- Sits on a small servo and drives the gear of a steering fin, in the dry tail of an underwater vehicle.
- Servo hub: aluminium, 16 mm across. Its face is the datum, z = 0. A centring stub, 4.96 mm across, stands 2 mm high. Two M2 threads, 2.5 deep, lie 5.5 mm either side of the axis.
- Driven gear: steel, module 1, 30 teeth, 20° pressure angle, axis 25 mm away, teeth from z = −0.5 to 4.5.
- The ratio is 1.5 to 1, so this part swings 37.5° each way.
- Servo torque: up to 0.75 N m.
- The housing's round wall, radius 49, has its axis 40.5 mm below the datum and square to the servo's. Nothing may touch it.
- 80 a year, four in each vehicle.

A 25 mm centre distance and the 30-tooth partner leave 20 teeth of module 1. I choose free-cutting brass: it hobs and drills easily, and it runs against steel without seizing.

At 0.75 N m the tooth force is 750 / 10 = 75 N. With a width of 4 mm the root sees 75 / (4 x 0.32) = 59 MPa, which brass carries. The outer corner then lies 45.8 mm from the housing's axis, 3.2 mm clear of the wall.

The 5 mm bore centres the gear on the hub's stub. Two countersunk M2 screws carry the torque, 750 / 11 = 68 N each. Their heads lie in the gear's face. The countersinks still leave 1 mm to the roots of the teeth.

The blank is turned and reamed, then hobbed on its bore, so pitch circle and bore share one axis.

The part in CadQuery (millimetres):

```python
"""Leader gear."""

import math
import cadquery as cq


def sin(degrees):
    return math.sin(math.radians(degrees))


def cos(degrees):
    return math.cos(math.radians(degrees))


def spaced(count, first=0):
    return [first + 360 * k / count for k in range(count)]


M2_HEAD = 4.48
MODULE = 1
LEADER_TEETH = 20
BACKLASH = 0.12
LEADER_W = 4
LEADER_BORE = 5
HUB_BOLT_R = 5.5


def gear_outline(teeth, first=0):
    """Involute teeth, 20 degree pressure angle; one tooth points at the angle first."""
    pitch = MODULE * teeth / 2
    base, root, tip = pitch * cos(20), pitch - 1.25 * MODULE, pitch + MODULE
    involute = lambda r: math.degrees(math.sqrt(max(r / base, 1) ** 2 - 1) - math.acos(min(base / r, 1)))
    half = lambda r: math.degrees((math.pi * MODULE / 2 - BACKLASH) / 2 / pitch) + involute(pitch) - involute(r)
    at = lambda r, middle, way: (r * cos(middle + way * half(r)), r * sin(middle + way * half(r)))
    outline = cq.Workplane("XY").moveTo(*at(root, first, -1))
    for middle in spaced(teeth, first):
        outline = (
            outline.lineTo(*at(base, middle, -1))
            .threePointArc(at(pitch, middle, -1), at(tip, middle, -1))
            .threePointArc(at(tip, middle, 0), at(tip, middle, 1))
            .threePointArc(at(pitch, middle, 1), at(base, middle, 1))
            .lineTo(*at(root, middle, 1))
            .threePointArc(at(root, middle + 180 / teeth, 0), at(root, middle + 360 / teeth, -1))
        )
    return outline.close()


gear = (
    gear_outline(LEADER_TEETH, 180 / LEADER_TEETH)
    .extrude(LEADER_W)
    .faces(">Z")
    .workplane(origin=(0, 0, LEADER_W))
    .hole(LEADER_BORE)
    .pushPoints([(0, -HUB_BOLT_R), (0, HUB_BOLT_R)])
    .cskHole(2.2, M2_HEAD, 90)
)

result = gear
```
